Oily helium enters our separator through the middle of its head and must be delivered deep inside a hollow filter element. The same part carries that element, which touches nothing else in the vessel.

Depths are below the underside of the head, all on one vertical axis.
- Head, 304: a socket of 12.8 mm bore goes 5 mm up into it; a 10.5 mm passage continues above.
- Element's lid, a 304 disc: from 16.1 to 17.6 mm down, with a 12.9 mm hole. The element hangs from it, and no gas may slip through there.
- Element's inner tube: 23.9 mm bore, closed by a flat disc 180 mm down.

The element weighs 0.8 kg wet, with its centre 100 mm down. Shipping jolts reach 2.5 g in any direction. Flow is 0.43 l/s. Make 150 a year.

One tube can both feed the element and hold it up. I use 12.7 x 1 mm tube in 304, which welds to the 304 head and lid; the weld at the lid also closes the 0.1 mm gap round the tube.

The worst load is a sideways jolt: 0.8 × 9.81 × 2.5 = 20 N, acting 100 mm below the head. The tube's section modulus is 100 mm³, so it bends at 20 × 100 / 100 = 20 MPa where it enters the socket, far below yield.

It is sawn to 151 mm: 5 mm sits in the socket and 146 mm hangs below. The mouth ends 34 mm above the closing disc. Gas comes down at 0.43×10⁻³ / 90×10⁻⁶ = 4.8 m/s and has to turn back there, which throws heavier drops onto the disc. It then rises through the 5.6 mm gap round the tube and spreads into the filter.

CAD program (CadQuery, mm):

```python
"""Inlet tube, upright as fitted: z points up, and the underside of the head lies at z = 236.04."""

import cadquery as cq

THICK = 3.04
GAS_D, GAS_WALL = 12.7, 1  # outside and wall, as on our copper gas pipes; this tube is 304
VESSEL_L = 180
END_H = 28
VESSEL_TOP = THICK + VESSEL_L + 2 * END_H
HANG_Z = 2
INLET_FOOT = 90

z0 = INLET_FOOT
z1 = VESSEL_TOP + HANG_Z

result = (
    cq.Workplane("XY", origin=(0, 0, z0))
    .circle(GAS_D / 2)
    .circle(GAS_D / 2 - GAS_WALL)
    .extrude(z1 - z0)
)
```
